- Joins a carousel's platter to its spindle and centres a tray that is dropped on by hand, up to 5 mm off. Datum: the spindle's shoulder, z = 0.
- Spindle: ⌀11.98, z 0 to 28, flat at z 13 to 23, M5 thread in its end.
- Below it, a bearing collar of ⌀42 ends at z −1, above a deck at z −5. Drips must stay out of the collar.
- Platter: 8 thick, underside at z 3, centre hole 25. At radius 40, 72° apart, it has four countersunk 4.5 holes and one of 6.3 for a 6 mm dowel.
- Tray floor: hole 25, underside at z 27 when seated. It must be centred before it sinks to z 32, where a locating pin begins.
- A solid plate of the tray lies at z 46.
- 50 N may press at radius 193. Acid splashes.
- Yearly need: 80.

Apart from its screw and dowel holes the hub is round about one axis, so it is turned from 6061-T6, drilled and anodised against splashes.

The spigot is 24.9 mm, 0.1 under both holes. It keeps that size up to z 36, so the tray is centred before the pin at z 32. Above it a cone narrows to 12 mm at z 44 and catches a tray (25 − 12)/2 = 6.5 mm off. The end screw's head sinks into a counterbore 8 mm deep, clear of the plate above.

The 98 mm flange carries the platter on four M4 threads and a pressed dowel. Its underside is recessed to 46 mm, so a skirt hangs 3 mm down round the collar and sheds drips. That leaves a web 3 mm thick. The 50 N gives 9,650 N mm; at the spigot's root this is 9,650/(π × 12.45) = 247 N mm per mm, or 164 N/mm². The alloy yields near 270.

The M4 set screw sits at z 18, between platter and tray floor, where a key reaches it.

The part in FreeCAD (millimetres):

```python
"""Platter hub. Here z = 0 is the skirt's lower edge, 4 below the spindle's shoulder."""

import math
import FreeCAD as App
import Part
from FreeCAD import Vector


def polar(radius, angle):
    return (radius * math.cos(math.radians(angle)), radius * math.sin(math.radians(angle)))


LEAD, BREAK = 0.5, 0.3  # lead-in chamfer of seats, spigots and shaft ends; of small holes and edges
CLEAR = {3: 3.4, 4: 4.5, 5: 5.5}
PRESS = 0.02
PLATTER_Z = 155
POST_COUNT = 5
SPIGOT, SPIGOT_PLAY, SPIGOT_TIP, SPIGOT_CONE, HUB_CIRCLE = 25, 0.1, 12, 8, 40
HUB_DOWEL = 6
HUB_SCREWS = [polar(HUB_CIRCLE, k * 360 / POST_COUNT) for k in range(1, POST_COUNT)]
HUB_DIAMETER, HUB_Z, HUB_TOP, HUB_SKIRT, HUB_SET_Z = 98, 148, 196, 46, 170
HUB_BORE_TOP, HUB_COUNTERBORE = 181, (9, 8)
HUB_BORE = 12
HUB_SEAT_Z = 152
DOWN = Vector(0, 0, -1)
X, Z = Vector(1, 0, 0), Vector(0, 0, 1)


def bore(point, diameter, depth, lead=0, way=DOWN):
    """The tool for a hole from point along way, with a lead-in."""
    tool = Part.makeCylinder(diameter / 2, depth, point, way)
    if lead:
        tool = tool.fuse(Part.makeCone(diameter / 2 + lead, diameter / 2, lead, point, way))
    return tool


def turned(profile):
    """A half section revolved about z, from (diameter, z) corners."""
    points = [Vector(d / 2, 0, z) for d, z in profile]
    half = Part.Face(Part.makePolygon(points + points[:1]))
    return half.revolve(Vector(0, 0, 0), Z, 360)


# Its skirt overlaps the housing's collar; its spigot centres the platter, and the cone finds the tray from 6 aside
seat, flange, bore_top, top = (z - HUB_Z for z in (HUB_SEAT_Z, PLATTER_Z, HUB_BORE_TOP, HUB_TOP))
spigot = SPIGOT - SPIGOT_PLAY
hub = turned([
    (0, bore_top), (HUB_BORE, bore_top),
    (HUB_BORE, seat + BREAK), (HUB_BORE + 2 * BREAK, seat),
    (HUB_SKIRT, seat), (HUB_SKIRT, 0), (HUB_DIAMETER, 0),
    (HUB_DIAMETER, flange - LEAD), (HUB_DIAMETER - 2 * LEAD, flange),
    (spigot, flange), (spigot, top - SPIGOT_CONE), (SPIGOT_TIP, top), (0, top),
])

holes = [
    bore(Vector(0, 0, top), *HUB_COUNTERBORE),
    bore(Vector(0, 0, top), CLEAR[5], top - bore_top),
]
holes += [bore(Vector(x, y, flange), 4, flange) for x, y in HUB_SCREWS]
holes.append(bore(Vector(HUB_CIRCLE, 0, flange), HUB_DOWEL - PRESS, flange, BREAK))
holes.append(bore(Vector(-SPIGOT / 2, 0, HUB_SET_Z - HUB_Z), 4, SPIGOT / 2, way=X))
for hole in holes:
    hub = hub.cut(hole)

result = hub.removeSplitter()
Part.show(result)
```
